This ring is the insulating wall of a sealed power-semiconductor capsule, and 20,000 are needed a year. Taking its lower end as datum, a metal plate 36 mm across closes the upper end at 9.9 mm. The lower end stands on a metal seat from 32 to 37.4 mm diameter. A soft locating ring inside needs a 32 mm bore.

A 1.5 mm metal tube passes radially through the wall at 1.7 mm height and must be sealed in it. A 2.1 mm socket on that tube begins 18.3 mm from the axis. The upper plate can be at 1,600 V to the tube and the seat, and needs at least 7 mm of air and 9 mm of surface to both. Nothing may reach beyond 42 mm diameter. Temperatures run from -40 to 125 °C in clean air, and the ends carry about 130 N.

The distance along the surface decides the shape. A plain wall would give about 7.4 mm from the upper plate to the socket. One rib, 40.5 mm across and 1.8 mm thick with a fully round edge, raises this to 10.8 mm and keeps 8.2 mm of air.

Alumina insulates, stays gas-tight and can be metallised for brazing. The blank is pressed, turned and drilled while still soft, then fired. Its ends are ground to length and the outside is glazed. The wall is an even 2 mm, from the 32 mm bore to 36 mm, which matches the upper plate. The rib's roots have 0.3 mm fillets, and the end edges 0.2 mm chamfers.

The radial hole is 1.6 mm, leaving a 0.05 mm braze gap round the tube, with a 2.3 mm recess at its outer mouth. Only 0.35 mm of the outer wall remains between this recess and the lower chamfer, so the part needs care there.

The model, in FreeCAD:

```python
"""Insulator."""

import math

import FreeCAD as App
import Part
from FreeCAD import Vector

LID_Z = 0.5
LID_T = 0.5
FLANGE_T = 0.5
FLANGE_RISE = 0.4
FLANGE_Z = LID_Z + LID_T
BRAZE_GAP = 0.05
CERAMIC_D, RIB_D, RIB_T, RIB_Z, RIB_ROOT, CERAMIC_EDGE = 36, 40.5, 1.8, 9.6, 0.3, 0.2
CERAMIC_BORE, GATE_RECESS_D, GATE_RECESS = 32, 2.3, 0.5
CERAMIC_Z = FLANGE_Z + FLANGE_RISE + FLANGE_T
DIAPHRAGM_Z = 11.8
GATE_Z = 3.6
PIN_D = 1.5

bore, wall, height = CERAMIC_BORE / 2, CERAMIC_D / 2, DIAPHRAGM_Z - CERAMIC_Z
rib_z = RIB_Z - CERAMIC_Z
rib_bottom, rib_top = rib_z - RIB_T / 2, rib_z + RIB_T / 2
rib_end = RIB_D / 2 - RIB_T / 2
root_mid = RIB_ROOT * (1 - math.sqrt(0.5))

# Half section in the XZ plane, from the rib's lower root round to the bore
lower_root = Part.Arc(
    Vector(wall, 0, rib_bottom - RIB_ROOT),
    Vector(wall + root_mid, 0, rib_bottom - root_mid),
    Vector(wall + RIB_ROOT, 0, rib_bottom),
).toShape()
rib_under = Part.makeLine(Vector(wall + RIB_ROOT, 0, rib_bottom), Vector(rib_end, 0, rib_bottom))
rib_nose = Part.Arc(
    Vector(rib_end, 0, rib_bottom),
    Vector(RIB_D / 2, 0, rib_z),
    Vector(rib_end, 0, rib_top),
).toShape()
rib_over = Part.makeLine(Vector(rib_end, 0, rib_top), Vector(wall + RIB_ROOT, 0, rib_top))
upper_root = Part.Arc(
    Vector(wall + RIB_ROOT, 0, rib_top),
    Vector(wall + root_mid, 0, rib_top + root_mid),
    Vector(wall, 0, rib_top + RIB_ROOT),
).toShape()
body = Part.makePolygon([
    Vector(wall, 0, rib_top + RIB_ROOT),
    Vector(wall, 0, height - CERAMIC_EDGE),
    Vector(wall - CERAMIC_EDGE, 0, height),
    Vector(bore + CERAMIC_EDGE, 0, height),
    Vector(bore, 0, height - CERAMIC_EDGE),
    Vector(bore, 0, CERAMIC_EDGE),
    Vector(bore + CERAMIC_EDGE, 0, 0),
    Vector(wall - CERAMIC_EDGE, 0, 0),
    Vector(wall, 0, CERAMIC_EDGE),
    Vector(wall, 0, rib_bottom - RIB_ROOT),
])
section = Part.Face(Part.Wire([lower_root, rib_under, rib_nose, rib_over, upper_root] + body.Edges))
insulator = section.revolve(Vector(0, 0, 0), Vector(0, 0, 1), 360)

# Gate pin hole, with its recess in the outer wall
gate_z = GATE_Z - CERAMIC_Z
recess = Part.makeCylinder(
    GATE_RECESS_D / 2, GATE_RECESS + 1, Vector(wall - GATE_RECESS, 0, gate_z), Vector(1, 0, 0)
)
pin_hole = Part.makeCylinder(
    PIN_D / 2 + BRAZE_GAP, wall - bore + 1, Vector(wall, 0, gate_z), Vector(-1, 0, 0)
)
insulator = insulator.cut(recess).cut(pin_hole)

result = insulator
Part.show(result)
```
